- Tread and brush of a robotic pool cleaner: it drives the machine and scrubs tiles, liner and joints. Four of these carry it.
- Datum: roller axis; X from the roller's middle.
- Core: a tube 53.5 mm across at its ends and 54.8 mm in its middle. Three slots at 120 degrees are 2.5 mm deep and narrow from 6.5 to 5.2 mm toward the middle.
- Room: X 12, where the roller's centre band ends, to X 150, and a radius of 55 mm under the arch. At X 150 lies the flange of a plug, 58 mm across, which is glued into the core after the first sleeve is on. The core's inner end is free once the roller's halves are parted and the band is off. The pool floor lies 50 mm below the axis.
- Load: the machine weighs about 3 N in water and 102 N on land. A jam puts up to 4.8 N m on one roller half.
- Must run both ways, and must be replaceable when worn.
- Chlorinated water, 15 to 35 °C. Yearly need: 80,000.

In water there is little weight to press the tread down, so it must be soft and have many edges. I use TPE of 65 Shore A, moulded in one piece, with no joint to open.

Eighteen straight fins reach a radius of 50 mm and taper to 1 mm at the tip. They are symmetrical, so both directions work alike. Five slits, 10 mm deep, split each fin into six tongues that follow uneven tiles separately. Between the fins stand rows of 18 round bristles, 2 mm shorter than the fins, which reach into joints when the fins bend.

The bore is 53.8 mm, so the sleeve slides over the core's end and stretches on its middle. Three inner ribs lie in the slots and take the torque. The sleeve is not glued, so a worn one pulls off over the core's inner end. The base wall is 2.6 mm.

Four slides close round a core pin, and the soft fins and bristles are stripped from them.

The part in FreeCAD (millimetres):

```python
"""Brush sleeve. Z runs along the roller's axis from its middle, and is the brief's X."""

import math
import FreeCAD as App
import Part
from FreeCAD import Vector

DRAFT = 1
THIN_WALL = 2.5
BRUSH_R = 50
BRUSH_END = 150
BAND_W = 24
FINS, FIN_ROOT, FIN_TIP, FIN_PARTS = 18, 2.4, 1, 6
SLIT_W, SLIT_R = 1.6, 40
BRISTLES, BRISTLE_D, BRISTLE_R = 18, 2.6, 48
TUBE_D = 54
KEYS = 3
KEY_W = 6
KEY_DEEP = 2.5
HALF_X = BAND_W / 2 + 1  # each roller is two halves, which part beside the band
ORIGIN, X, Y, Z = Vector(0, 0, 0), Vector(1, 0, 0), Vector(0, 1, 0), Vector(0, 0, 1)


def tan(degrees):
    return math.tan(math.radians(degrees))


def peg(d, z0, z1, draft=DRAFT):
    """A round boss, pin or cored hole: d across at z0, narrower by its draft at z1."""
    h, foot = z1 - z0, Vector(0, 0, z0)
    if draft:
        return Part.makeCone(d / 2, d / 2 - h * tan(draft), h, foot)
    return Part.makeCylinder(d / 2, h, foot)


def figure(points, z=0):
    """A face with straight sides."""
    corners = [Vector(x, y, z) for x, y in points]
    return Part.Face(Part.makePolygon(corners + corners[:1]))


def keyed(d, grow=0, keys=(KEYS, KEY_W, KEY_DEEP)):
    """A circle with keyways, the roller tube's three unless others are given; grow makes them wider."""
    count, width, deep = keys
    x0, x1, y = d / 2 - deep, d / 2 + deep, width / 2 + grow
    keyway = figure([(x0, -y), (x1, -y), (x1, y), (x0, y)])
    circle = Part.Face(Part.Wire(Part.makeCircle(d / 2)))
    return circle.cut([keyway.rotated(ORIGIN, Z, k * 360 / count) for k in range(count)]).Faces[0]


root, start, length = TUBE_D / 2 + THIN_WALL, HALF_X, BRUSH_END - HALF_X

fin = figure([(root - 1, -FIN_ROOT / 2), (BRUSH_R, -FIN_TIP / 2), (BRUSH_R, FIN_TIP / 2), (root - 1, FIN_ROOT / 2)], start).extrude(Vector(0, 0, length))
slits = [
    Part.makeBox(2 * (BRUSH_R - SLIT_R), 2 * FIN_ROOT, SLIT_W, Vector(SLIT_R, -FIN_ROOT, start + k * length / FIN_PARTS - SLIT_W / 2))
    for k in range(1, FIN_PARTS)
]
row = [fin.cut(slits).Solids[0]]

bristle = peg(BRISTLE_D, root - 1, BRISTLE_R)
turn = App.Rotation(Z, 180 / FINS) * App.Rotation(Y, 90)
for k in range(BRISTLES):
    place = App.Placement(Vector(0, 0, start + (k + 0.5) * length / BRISTLES), turn)
    row.append(bristle.transformed(place.toMatrix()))

bore = keyed(TUBE_D - 0.2, -0.1).extrude(Vector(0, 0, length)).translated(Vector(0, 0, start))
sleeve = peg(2 * root, start, BRUSH_END, 0).cut(bore)
sleeve = sleeve.multiFuse([s.rotated(ORIGIN, Z, k * 360 / FINS) for k in range(FINS) for s in row])

result = sleeve.removeSplitter()
Part.show(result)
```
